This is the lowest plate of a small quadcopter, and everything else is fixed to it; 200 are needed a year. Measured from the centre of the four rotors, with x sideways and y to the rear, it takes M3 screws for four arms at (±18.3, ±26.5) and (±10.2, ±35.7), for circuit boards on a 30.5 mm square about the centre, and for posts at (±15.8, -69.8) and (±9.5, 89.5), besides a hot 33.5 mm square transmitter on four M2 screws, 25.5 mm square about y = 64.8, and a capacitor 12.5 mm across that lies crosswise at y = -47 under a 2.5 mm cable tie. Each rotor lifts with 17 N at (±87.5, ±70.7), and the craft lands hard on grass and gravel.

The plate has to join scattered screw patterns in one plane, so a flat sheet does the job. I rout it from 3 mm phenolic laminate, which is light and does not conduct under the boards.

The worst bending is across the middle. The front rotors lift with 34 N, 70.7 mm ahead, which makes 2.4 N m. A window there leaves 28 mm of width, so the stress is 2,400 / 42 mm³ = 57 MPa if this plate takes it all alone. The laminate bears that.

The outline follows the screws. It is 46.4 mm wide at the arm roots, 36 mm beside the boards and 29 mm at the capacitor. Two slots beside the capacitor let the tie pass round it and under the plate. A 14 x 20 mm window under the transmitter lets air reach its case. Screw holes are 3.2 and 2.2 mm, and all corners are rounded for the cutter.

CAD program (CadQuery, mm):

```python
"""Base plate."""

import cadquery as cq

BASE_T = 3
NOSE_POST, MID_POST, TAIL_POST = (15.8, -69.8), (10.2, 35.7), (9.5, 89.5)
ARM_BOLT = (18.3, 26.5)
M3_CLEAR = 3.2
M2_CLEAR = 2.2
BASE_OUTLINE = [(12.5, -85, 5), (19.5, -76.5, 4), (21.5, -66, 4), (14.5, -60, 4), (14.5, -41, 4), (23.2, -31, 4), (23.2, -23, 4), (18, -18.5, 4),
                (18, 18.5, 4), (23.2, 23, 4), (23.2, 31, 4), (15, 41, 4), (16.8, 48, 4), (16.8, 75, 2), (18, 78, 2), (18, 84, 2), (14, 86.5, 2), (14, 94.5, 4)]
BASE_WINDOWS = [[(4, -9, 2), (4, 9, 2)], [(7, 55, 2), (7, 75, 2)]]
STACK = 30.5
VTX_Y = 64.8
VTX_HOLES = 25.5
CAPACITOR_AT = (0.2, -47)
CAPACITOR_D = 12.5
TIE_T = 0.9


def both_sides(*places):
    return [(side * x, y) for x, y in places for side in (1, -1)]


def four_corners(place):
    """Front left, front right, rear left, rear right."""
    return both_sides((place[0], -place[1]), place)


def outline(corners):
    """A sketch through corners (x, y, radius), which are its right half, mirrored about the y axis."""
    corners = corners + [(-x, y, r) for x, y, r in reversed(corners)]
    points = [(x, y) for x, y, _ in corners]
    sketch = cq.Sketch().polygon(points + points[:1])
    for x, y, radius in corners:
        sketch = sketch.reset().vertices(cq.selectors.NearestToPointSelector((x, y, 0))).fillet(radius)
    return sketch.reset()


STACK_PLACES = four_corners((STACK / 2, STACK / 2))
VTX_PLACES = [(x, VTX_Y + y) for x, y in four_corners((VTX_HOLES / 2, VTX_HOLES / 2))]
TIE_SLOTS = [(CAPACITOR_AT[0], CAPACITOR_AT[1] + way * (CAPACITOR_D + TIE_T) / 2) for way in (1, -1)]

plate = cq.Workplane("XY").placeSketch(outline(BASE_OUTLINE)).extrude(BASE_T)
for window in BASE_WINDOWS:
    plate = plate.cut(cq.Workplane("XY").placeSketch(outline(window)).extrude(BASE_T))

result = (
    plate
    .pushPoints(TIE_SLOTS).slot2D(6, 3).cutBlind(BASE_T)  # for the capacitor's tie
    .pushPoints(both_sides(NOSE_POST, TAIL_POST) + four_corners(MID_POST) + four_corners(ARM_BOLT) + STACK_PLACES)
    .circle(M3_CLEAR / 2).cutBlind(BASE_T)
    .pushPoints(VTX_PLACES).circle(M2_CLEAR / 2).cutBlind(BASE_T)
)
```
